In the foot drive of a toy robot this middle gear turns on a fixed 2 mm steel shaft between two thrust faces, 9.6 mm apart, and all heights run from the lower one. It is driven by a 9-tooth pinion (module 0.5, profile shift +0.3) at 10.75 mm centre distance, from 6.9 to 9.5 mm, and drives a 32-tooth wheel (shift -0.3) at 10.5 mm, from 3.9 to 6.4 mm; the first pinion's shaft also carries a disc of 8.5 mm radius from 0.8 to 3.3 mm that must pass freely. The driven wheel takes up to 24 mN m, the gear turns at about 600 rpm without oil, and 200,000 are needed a year.

The centre distances settle the teeth: 2 x 10.75 / 0.5 - 9 = 34 for the wheel, and 2 x 10.5 / 0.5 - 32 = 10 for the pinion. Shifts of -0.3 and +0.3 mirror those of the mates, so both pairs run at their standard distances, and the small pinion is less undercut.

I mould both in one piece of acetal, which runs dry on steel. The wheel is 2.2 mm wide. The pinion is 3.7 mm long and overlaps its mate at both ends. The tooth force is 24 / 8 = 3 N on 2.5 mm of face, roughly 12 MPa at the root.

Below the pinion a hub goes down to the thrust face. It is only 3.9 mm thick, so the neighbouring disc passes with 0.3 mm. The bore is 2.1 mm, and the gear is 9.4 mm long, which leaves 0.2 mm of end float. Gates on the wheel's web keep clear of the teeth.

The model, in CadQuery:

```python
"""Compound gear. Z runs up along the shaft, and Z = 0 lies 5 mm above the lower thrust face."""

import math
import cadquery as cq

CORE_DRAFT = 0.7                # degrees, on the hub; the bore is straight
MODULE, SHIFT, BACKLASH, SHAFT_D = 0.5, 0.3, 0.1, 2
IDLER_TEETH = 34
IDLER_PINION = 10
GEAR_ROOM = 5
THRUST_FACE = 4.6


def sin(degrees):
    return math.sin(math.radians(degrees))


def cos(degrees):
    return math.cos(math.radians(degrees))


def tan(degrees):
    return math.tan(math.radians(degrees))


def polar(r, degrees):
    return r * cos(degrees), r * sin(degrees)


def post(d, z0, z1, draft=CORE_DRAFT):
    """A round post, d across at z0, that narrows toward z1; with a negative draft it widens."""
    return (
        cq.Workplane("XZ")
        .polyline([(0, z0), (d / 2, z0), (d / 2 - abs(z1 - z0) * tan(draft), z1), (0, z1)])
        .close()
        .revolve(360, (0, 0, 0), (0, 1, 0))
    )


IDLER_PLANE, OUTPUT_PLANE = (2.3, THRUST_FACE - 0.1), (-1.1, 1.4)


def toothed(count, shift, z0, z1):
    """An involute wheel of 20 degrees with a tooth on +X."""
    pitch = MODULE * count / 2
    base = pitch * cos(20)
    root = pitch + MODULE * (shift - 1.25)
    tip = pitch + MODULE * (shift + (0.85 if shift > 0 else 1))

    def involute(r):
        a = math.acos(min(base / r, 1))
        return math.tan(a) - a

    def half(r):
        thickness = MODULE * (math.pi / 2 + 2 * shift * tan(20)) - BACKLASH / 2
        return math.degrees(thickness / (2 * pitch) + involute(pitch) - involute(r))

    start = max(base, root)
    middle = (start + tip) / 2
    foot = start if start <= root + 0.01 else root

    wheel = cq.Workplane("XY", origin=(0, 0, z0)).moveTo(*polar(foot, -half(start)))
    for k in range(count):
        a = 360 * k / count
        if k > 0:
            wheel = wheel.lineTo(*polar(foot, a - half(start)))
        if foot < start:
            wheel = wheel.lineTo(*polar(start, a - half(start)))
        wheel = (
            wheel.threePointArc(polar(middle, a - half(middle)), polar(tip, a - half(tip)))
            .lineTo(*polar(tip, a + half(tip)))
            .threePointArc(polar(middle, a + half(middle)), polar(start, a + half(start)))
        )
        if foot < start:
            wheel = wheel.lineTo(*polar(foot, a + half(start)))
    return wheel.close().extrude(z1 - z0)


def make_compound_gear():
    return (
        toothed(IDLER_TEETH, -SHIFT, *IDLER_PLANE)
        .union(toothed(IDLER_PINION, SHIFT, OUTPUT_PLANE[0] - 0.3, IDLER_PLANE[0]))
        .union(post(3.9, OUTPUT_PLANE[0], -GEAR_ROOM + 0.1))
        .cut(post(SHAFT_D + 0.1, -GEAR_ROOM, GEAR_ROOM, 0))
    )


result = make_compound_gear()
```
